Design the lid for a hollow column that carries a liquid handler's probe. It closes the top and locates two guide rods on which the probe's slide runs.

- Datum: centre of the column's top end, X forward, Y sideways (mm). The column measures 72 x 52.
- M4 screw channels in the column at (-3, -19) and (26, 19).
- Rods of 7.97 diameter at (21.5, -11.5) and (-9, -6.5), standing 2.8 above the column's end. They must be held sideways and kept from rising. A foot 324 below holds their other ends.
- A 1.5 thick sheet-metal box lies on top under the same screws.
- A cable gland at (-21, 2) passes through that sheet and fastens here. Its M12 x 1.5 thread is 7 long.
- The probe's thrust of 67 N acts 49 to one side of the drive belt.
- Surroundings: 5 to 40 °C, ethanol wiping.
- Quantity: 300 a year.

Two blind holes do the main work. They are 8 mm across, which leaves the rods 0.03 mm, and 3 mm deep, which leaves 0.2 mm of end play. The rods then need no screws of their own: cap and foot trap them.

The side load is small. The offset thrust tips the slide with 67 x 49 = 3,280 N mm, and over the 324 mm between cap and foot that is 10 N.

Thickness is 5 mm. It leaves a 2 mm floor above the rods, and the gland's thread, 5.5 mm long once through the sheet, fills it with 3.3 turns.

I mill it from 6061-T6 and anodise it. One setting cuts both rod seats and both 4.5 mm screw holes, so the rods' spacing does not depend on how the lid sits on the column. The outline is 74 x 54 mm, 1 mm over the column all round, with 3 mm corners.

The part in FreeCAD (millimetres):

```python
"""Column cap."""

import FreeCAD as App
import Part
from FreeCAD import Vector

CLEAR = {3: 3.4, 3.5: 3.9, 4: 4.5, 5: 5.5, 6: 6.6}
COLUMN_D, COLUMN_W, END_T = 72, 52, 5
RODS = [(21.5, -11.5), (-9, -6.5)]
ROD_HOLE = 8
ROD_SEAT = 3
GLAND_AT = (-21, 2)
SCREWS = {"Column cap screw": (4, [(-3, -19), (26, 19)])}


def hole(d, depth, places):
    return [Part.makeCylinder(d / 2, depth, Vector(x, y, 0)) for x, y in places]


length, width = COLUMN_D + 2, COLUMN_W + 2
cap = Part.makeBox(length, width, END_T, Vector(-length / 2, -width / 2, 0))
cap = cap.makeFillet(3, [e for e in cap.Edges if e.BoundBox.ZLength > END_T / 2])

screw_d, screw_places = SCREWS["Column cap screw"]
holes = hole(ROD_HOLE, ROD_SEAT, RODS)
holes += hole(12, END_T, [GLAND_AT])
holes += hole(CLEAR[screw_d], END_T, screw_places)

result = cap.cut(holes)
Part.show(result)
```
